We need 150 a year of the fixed base for a level linear axis. Measure heights from its back and lengths from its front end. It lies on a pedestal head with M5 threads in two lines 60 mm apart, three rows at 60 mm pitch, the middle row at 145 mm; 9 mm sleeves centre it. A tubular motor, 48 × 410 mm, lies inside, its front at 2 mm and its axis at 29 mm, and must shed heat; a 24 mm socket neck points out of the back, 15 mm from the motor's rear end. Two clamps 67 × 24 mm, at 50 and 340 mm, press it up in its bore, and a keeper 67 × 14 mm stands behind it; each has two M5 screws 54 mm apart. Thrust is 1,024 N both ways.

Two carriages 59 mm wide, with M5 holes 49 × 32 mm, stand at 58 mm height, at 58 and 232 mm. Stop blocks 62 × 20 mm, with M5 holes 49 × 10 mm, at 14 and 276 mm each take blows of 10 kN. A 614 mm slide with a 10 mm cap runs above, 10 mm ahead when drawn in; its skirts hang down to 40 mm, 60 mm apart up to 51 mm height and widening above that to 69 mm at 55.5 mm. A cable bracket needs two M4 on the right, 11 mm apart about 223 mm, at 15.5 mm height.

A long bore, cooling fins and one constant section point to an extrusion in 6063-T6, sawn to 614 mm so that the drawn-in slide's cap ends flush with it. The 48.5 mm bore stays as extruded. The 58 mm neck passes between the skirts with 1 mm each side, under a 62 mm lip.

The carriage seat is milled with a 1 mm shoulder as reference. Only 5 mm lies over the bore, so the carriage threads go down beside it. Each stop block sits in a groove 3 mm below the seat: 10,000/(62 × 3) = 54 MPa on its flank. That leaves 2 mm over the bore.

A slot from the rear lets the socket neck in. Its V-shaped end stops the neck and sets it upright, and a keeper's pocket lies behind the motor, so thrust doesn't hang on the stator's clamps. The mounting screws stand in side pockets with an 8 mm floor and 1 mm of wall to the bore.

The part in build123d (millimetres):

```python
"""Large Y base."""

import math
from collections import namedtuple
from types import SimpleNamespace
from build123d import *

PITCH = {3: 0.5, 4: 0.7, 5: 0.8, 6: 1, 8: 1.25, 10: 1.5, 12: 1}  # ISO 261: coarse, but M12 fine
CLEARANCE = {4: 4.5, 5: 5.5, 6: 6.6, 8: 9, 10: 11}  # ISO 273 medium
COUNTERBORE = {4: 8, 5: 10, 6: 11, 10: 18}  # DIN 974
SEAT = {4: (7, 1.6), 6: (9, 2.1), 8: (12, 2.5)}  # H7 seats for centring sleeves, by thread: diameter, depth
FLANGE, POCKET_FLOOR = 13, 8  # the base's foot flange, and what the side pockets leave of it under the mounting screws
BORE_PLAY = 0.5  # the bore stays as extruded; the clamps press the stator against its top
POCKET_WALL = 1  # between a side pocket and the bore; the screw's head keeps 0.5 from it
PROFILE_RADIUS = 0.8
SHOULDER = 1  # height of the reference edges for rail and carriages
Buffers = namedtuple("Buffers", "piece d seat proud at")  # at: x and z of each pair
STOP_PLAY = 0.05
BIG_BUFFERS = Buffers("Buffer", 18, 6, 14, ((22, 72),))  # a pair takes 35 J at half its height, with 10 kN
SMALL_CAP_BUFFERS = Buffers("Small cap buffer", 12, 6, 7, ((12.5, 60),))  # a pair takes 8 J at half its height, with 4.5 kN
SMALL_PLATE_BUFFERS = Buffers("Small plate buffer", 8, 7, 3, ((21.5, 16), (16, 42.5)))  # the four stand round the rod, and take the 4 J of the empty slide as it rises
CLAMP_POCKET_DEPTH = 11.5
CLAMP_PLAY = 0.5
SOCKET_FROM_REAR = 15
SOCKET_NECK = 24
SLOT_RADIUS = 8  # the socket's neck slides along a slot, whose V-shaped end stops the stator and sets it upright
BIG = SimpleNamespace(
    width=80, height=112, grid=60, thread=8, screw=5,
    fin_top=38, grooves=((13, 18), (22, 26), (30, 34)), groove_depth=7,
    hump=62, hump_top=59, lip=5, lip_depth=2, seat_z=58,
    pockets=(85, 145, 205), pocket_d=14, mount_length=20, key_way=7,
    skirt_z=40, skirt=10, wall=5.5, bulb_top=51, web=14, rib=26, chamber=(32, 6),  # inside of the slide
    cap_gap=2, cap_radius=3.5,
    end_screws=((6, 32, 105), (4, 35, 47)), dowel=(4, 12, 23, 105),  # size, x, z; dowel: size, length, x, z
    plate_buffers=BIG_BUFFERS, cap_buffers=BIG_BUFFERS, home=10, reserve=2,  # home: how far the slide stands out on its front buffers; reserve: from each end of the stroke to the buffers
    motor_z=29, stator_d=48, stator_length=410, winding_length=360, slot=42, slot_depth=18, socket_drop=30,
    rod_d=28, rod_flats=24, rod_thread=10, rod_screw_length=35, washer=(21, 6), washer_room=24,  # DIN 6319 washer pair
    clamp=(67, 24, 6), keeper=(67, 14, 6), clamp_screw=(5, 16, 27),  # width, length, corner radius; screw: size, length, x
    rail=(20, 15.5), rail_margins=(7, 7), rail_screw=(5, 16), rail_recess=(9.5, 8.5), guide_height=28,  # profile rail of size 20
    carriage=(59, 67, 22), carriage_body=40, carriage_flange=9, carriage_holes=(49, 32), carriages=(58, 232), carriage_screw=(5, 20),
    stop=(62, 20, 25), stop_gap=(24, 13), stop_groove=3, stop_holes=(49, (-5, 5)), stop_screw=(5, 35),
)
SMALL = SimpleNamespace(
    width=60, height=80, grid=48, thread=6, screw=4,
    fin_top=35, grooves=((13, 17), (20, 24), (27, 31)), groove_depth=5,
    hump=40, hump_top=51, hump_chamfer=5, seat_z=47,
    pockets=(25, 73, 121, 169), pocket_d=12, mount_length=18, key_way=4.5,
    skirt_z=36, skirt=9, wall=11, bulb_top=56, web=9, rib=20,  # inside of the slide
    cap_gap=1, cap_radius=5,
    end_screws=((4, 13, 76), (4, 25, 43)), dowel=(3, 10, 25, 65),
    plate_buffers=SMALL_PLATE_BUFFERS, cap_buffers=SMALL_CAP_BUFFERS, home=SMALL_PLATE_BUFFERS.proud, reserve=1,  # its front buffers meet the base's end
    motor_z=26, stator_d=37, stator_length=216, winding_length=120, slot=30, slot_depth=16, socket_drop=26,
    rod_d=20, rod_flats=17, rod_thread=8, rod_screw_length=30, washer=(17, 5), washer_room=20,  # DIN 6319 washer pair
    clamp=(53, 20, 6), keeper=(53, 10, 4), clamp_screw=(4, 12, 21.5),
    rail=(15, 12.5), rail_margins=(2, 10), first_rail_screw=26, rail_screw=(4, 16), rail_recess=(7.5, 5.3), guide_height=24,  # profile rail of size 15
    carriage=(34, 70, 19.5), carriage_holes=(26, 36), carriages=(34.5,), carriage_screw=(4, 10), carriage_floor=4,  # the long carriage
    stop=(36, 10, 20), stop_gap=(17, 12), stop_groove=1.5, stop_holes=(28, (1,)), stop_screw=(4, 30),
)
Y_GRID = (25, 55, *range(85, 566, BIG.grid))
LARGE_Y = SimpleNamespace(size=BIG, base=614, slide=614, stroke=300, out=13, key_out=180, plate=20, grid=Y_GRID, grease=(325, 445), stator_y=2, clamps=(50, 340), rod=620)
SMALL_Y = SimpleNamespace(**vars(LARGE_Y) | dict(base=714, stator_y=120, clamps=(260, 440), rod=710))
LARGE_Z = SimpleNamespace(size=BIG, base=514, slide=514, stroke=200, out=17, key_out=60, plate=18, grid=Y_GRID[:-2], grease=(295,), stator_y=2, clamps=(35, 340), rod=510)
SMALL_Z = SimpleNamespace(size=SMALL, base=310, slide=192, stroke=100, out=3, key_out=43, plate=15, grid=(20, 44, 68, 116, 164), grease=(), stator_y=80, clamps=(145, 205), rod=305)
LARGE_SPRING = SimpleNamespace(axis=LARGE_Z, x=-75, z=(47, 87), tube=230, rod=290, tube_y=42, ear=(-84, 9, 18),  # ear: its tip, margin, thickness
                               clamp_y=97, thickness=33, rim=24, tip=-104, arm=12, screw_x=-98.5, screw_pitch=17, screw=(4, 35), foot_screw=(5, 20))
SMALL_SPRING = SimpleNamespace(axis=SMALL_Z, x=-56, z=(58,), tube=155, rod=210, tube_y=56, ear=(-64, 9, 9),
                               clamp_y=95, thickness=20, rim=23, tip=-84, arm=10, screw_x=-79, screw_pitch=10, screw=(4, 35), foot_screw=(4, 18))
BRACKET_Y = 223
BRACKET_SCREW_PITCH = 11
RIGHT = (1, 0, 0)
LEFT = (-1, 0, 0)
REAR = (0, 1, 0)
UP = (0, 0, 1)
DOWN = (0, 0, -1)
ON_FACE = (Align.CENTER, Align.CENTER, Align.MAX)
SIDES = (-1, 1)
Holes = namedtuple("Holes", "kind name way at d depth through", defaults=(False,))
Notches = namedtuple("Notches", "name way runs width depth")


def pilot_depth(holes):
    """A blind thread is drilled two pitches deeper."""
    return holes.depth + (0 if holes.through else 2 * PITCH[holes.d])


def drill(features):
    """Cuts sets of holes and notches into the part that is being built."""
    for holes in features:
        if isinstance(holes, Notches):
            for start, end in holes.runs:
                run = Vector(end) - Vector(start)
                plane = Plane(Vector(start) + run / 2, run, holes.way)
                extrude(plane * slot(run.length + holes.width, holes.width), holes.depth, -Vector(holes.way), mode=Mode.SUBTRACT)
            continue
        with Locations(*(Plane(point, z_dir=holes.way).location for point in holes.at)):
            if holes.kind == "countersink":
                Cone(0, holes.d / 2, holes.d / 2, align=ON_FACE, mode=Mode.SUBTRACT)
            else:
                Cylinder(holes.d / 2, holes.depth, align=ON_FACE, mode=Mode.SUBTRACT)
            if holes.kind == "tap" and not holes.through:
                Cylinder(tap_drill(holes.d) / 2, pilot_depth(holes), align=ON_FACE, mode=Mode.SUBTRACT)
            elif holes.kind == "ream":  # the drill's point
                with Locations((0, 0, -holes.depth)):
                    Cone(0, holes.d / 2 - 0.1, 0.3 * holes.d, align=ON_FACE, mode=Mode.SUBTRACT)


def tap_drill(d):
    return round(d - PITCH[d] + 0.01, 1)


def block(xs, ys, zs, mode=Mode.ADD):
    """A box between two values of each of x, y and z, in the part that is being built."""
    with Locations((sum(xs) / 2, sum(ys) / 2, sum(zs) / 2)):
        Box(*(abs(b - a) for a, b in (xs, ys, zs)), mode=mode)


def along_y(d, y0, y1, x=0, z=0, mode=Mode.ADD):
    """A cylinder along y, in the part that is being built."""
    with Locations((x, (y0 + y1) / 2, z)):
        Cylinder(d / 2, abs(y1 - y0), rotation=(90, 0, 0), mode=mode)


def slot(length, width):
    with BuildSketch() as sketch:
        SlotOverall(length, width)
    return sketch.sketch


def outline(corners):
    """A sketch through corners (u, v) or (u, v, radius)."""
    with BuildSketch() as sketch:
        Polygon(*(corner[:2] for corner in corners), align=None)
        for radius in sorted({corner[2] for corner in corners if len(corner) > 2}):
            spots = [corner[:2] for corner in corners if corner[2:] == (radius,)]
            fillet([v for v in sketch.vertices() if any(math.dist((v.X, v.Y), spot) < 1e-6 for spot in spots)], radius)
    return sketch.sketch


def prism(corners, y0, y1, mode=Mode.ADD):
    """Extrudes an outline in x and z from y0 to y1, in the part that is being built."""
    extrude(Plane.XZ.offset(-y0) * outline(corners), y1 - y0, REAR, mode=mode)


def symmetric(right):
    """The whole of an outline from its right half."""
    return [*right, *((-corner[0], *corner[1:]) for corner in reversed(right))]


def rectangle(us, vs, *radius):
    return [(us[0], vs[0], *radius), (us[1], vs[0], *radius), (us[1], vs[1], *radius), (us[0], vs[1], *radius)]


def about(middle, length):
    return middle - length / 2, middle + length / 2


def rows(spacing, ys, z):
    """Points in two rows along y."""
    return [(side * spacing / 2, y, z) for y in ys for side in SIDES]


def seats(way, points, thread):
    return Holes("seat", "sleeve seats", way, points, *SEAT[thread])


def base_section(size, stock=0):
    """The finned profile. With stock: as extruded, before its back and its carriage seat are milled."""
    edge, root, hump, r = size.width / 2, size.width / 2 - size.groove_depth, size.hump / 2, PROFILE_RADIUS
    right = [(edge, -stock)]
    for low, high in size.grooves:
        right += [(edge, low, r), (root, low, r), (root, high, r), (edge, high, r)]
    right.append((edge, size.fin_top, r))
    if size is SMALL:
        return symmetric([*right, (hump, size.fin_top, r), (hump, size.hump_top - size.hump_chamfer, r), (hump - size.hump_chamfer, size.hump_top, r)])
    neck, lip = hump - size.lip_depth, size.hump_top - size.lip
    right += [(neck, size.fin_top, r), (neck, lip - size.lip_depth, r), (hump, lip, r)]
    if stock:
        return symmetric([*right, (hump, size.hump_top)])
    shoulder = -size.carriage[0] / 2
    return [*right, (hump, size.seat_z), (shoulder, size.seat_z), (shoulder, size.hump_top), (-hump, size.hump_top), *symmetric(right)[len(right):]]


def pocket_x(size):
    """The middle of a side pocket's round end."""
    return (size.stator_d + BORE_PLAY + size.pocket_d) / 2 + POCKET_WALL


def side_pockets(size):
    runs = [[(side * x, y, size.hump_top) for x in (size.width / 2 + size.pocket_d, pocket_x(size))] for y in size.pockets for side in SIDES]
    return Notches("side pockets", UP, runs, size.pocket_d, size.hump_top - POCKET_FLOOR)


def carriage_points(size, z):
    return rows(size.carriage_holes[0], [y for middle in size.carriages for y in about(middle, size.carriage_holes[1])], z)


def travel(axis):
    """How far the slide stands out when it meets its front buffers, and when it meets those of its cap."""
    return axis.size.home, axis.size.home + axis.stroke + 2 * axis.size.reserve


def stop_ys(axis):
    """The middles of the stop blocks: one behind the carriages, and on a big base one ahead of them."""
    size, (home, end) = axis.size, travel(axis)
    rear = axis.slide - end - size.cap_buffers.proud - size.stop[1] / 2
    return [size.plate_buffers.proud - home + size.stop[1] / 2, rear] if size is BIG else [rear]


def stop_z(size):
    return size.seat_z - size.stop_groove


def stop_grooves(axis):
    """Their flanks take the blow on the stop blocks."""
    size = axis.size
    runs = [[(x, y, size.hump_top) for x in about(0, size.width)] for y in stop_ys(axis)]
    return Notches("stop grooves", UP, runs, size.stop[1] + STOP_PLAY, size.hump_top - stop_z(size))


def stop_points(size, middles, z):
    return rows(size.stop_holes[0], [middle + y for middle in middles for y in size.stop_holes[1]], z)


def socket_y(axis):
    return axis.stator_y + axis.size.stator_length - SOCKET_FROM_REAR


def socket_slot(axis):
    half, tip, rear = axis.size.slot / 2, socket_y(axis) - SOCKET_NECK / 2 / math.sin(math.radians(45)), axis.base + axis.size.slot
    return [(-half, tip + half, SLOT_RADIUS), (0, tip, SLOT_RADIUS), (half, tip + half, SLOT_RADIUS), (half, rear), (-half, rear)]


def keeper_y(axis):
    return axis.stator_y + axis.size.stator_length + axis.size.keeper[1] / 2


def clamp_outline(sizes, y=0, play=0):
    width, length, radius = sizes
    return rectangle(about(0, width + 2 * play), about(y, length + 2 * play), radius + play)


def clamp_pockets(axis):
    """For the two clamps under the stator and the keeper behind it."""
    return [*(clamp_outline(axis.size.clamp, y, CLAMP_PLAY) for y in axis.clamps), clamp_outline(axis.size.keeper, keeper_y(axis), CLAMP_PLAY)]


def clamp_points(axis, z):
    return rows(2 * axis.size.clamp_screw[2], [*axis.clamps, keeper_y(axis)], z)


def spring_screw_points(spring, x, z):
    return [(x, y, z) for y in about(spring.clamp_y + spring.thickness / 2, spring.screw_pitch)]


def bracket_points(x):
    return [(x, y, sum(BIG.grooves[0]) / 2) for y in about(BRACKET_Y, BRACKET_SCREW_PITCH)]


def base_holes(axis):
    size = axis.size
    clamp_size, stops = size.clamp_screw[0], stop_points(size, stop_ys(axis), stop_z(size))
    holes = [Holes("drill", "mounting screws", DOWN, rows(size.grid, size.pockets, 0), CLEARANCE[size.screw], POCKET_FLOOR, True),
             seats(DOWN, rows(size.grid, size.pockets, 0), 6),
             Holes("tap", "stator clamp screws", DOWN, clamp_points(axis, CLAMP_POCKET_DEPTH), clamp_size, 2 * clamp_size + 1 if size is BIG else 8)]
    if size is BIG:
        holes += [Holes("tap", "carriage screws", UP, carriage_points(size, size.seat_z), 5, 13.5), Holes("tap", "stop screws", UP, stops, 5, 11.5)]
    else:  # the carriage's screws go in from the back, through the bore, ahead of the stator
        holes += [Holes("counterbore", "carriage screws", DOWN, carriage_points(size, 0), COUNTERBORE[4], size.seat_z - size.carriage_floor),
                  Holes("drill", "carriage screws", UP, carriage_points(size, size.seat_z), CLEARANCE[4], size.carriage_floor, True),
                  Holes("tap", "stop screws", UP, stops, 4, 11, True)]
    for spring in (LARGE_SPRING, SMALL_SPRING):
        if spring.axis is axis:
            holes.append(Holes("tap", "spring clamp screws", LEFT, spring_screw_points(spring, -size.width / 2, FLANGE / 2), spring.foot_screw[0], 10))
    if axis in (LARGE_Y, SMALL_Y):
        holes.append(Holes("tap", "chain bracket screws", RIGHT, bracket_points(size.width / 2 - size.groove_depth), 4, 9.2))
    return holes


axis = LARGE_Y

size = axis.size
with BuildPart() as base:
    prism(base_section(size), 0, axis.base)
    along_y(size.stator_d + BORE_PLAY, 0, axis.base, z=size.motor_z - BORE_PLAY / 2, mode=Mode.SUBTRACT)
    if size is SMALL:  # the carriage's seat, with a reference shoulder that lines the guide up with the motor
        ys = 0, stop_ys(axis)[0]
        block(about(0, size.width), ys, (size.seat_z + SHOULDER, size.hump_top), Mode.SUBTRACT)
        block((-size.carriage[0] / 2, size.width / 2), ys, (size.seat_z, size.hump_top), Mode.SUBTRACT)
    extrude(outline(socket_slot(axis)), size.slot_depth, UP, mode=Mode.SUBTRACT)
    for pocket in clamp_pockets(axis):
        extrude(outline(pocket), CLAMP_POCKET_DEPTH, UP, mode=Mode.SUBTRACT)
    drill([side_pockets(size), stop_grooves(axis), *base_holes(axis)])

result = base.part
```
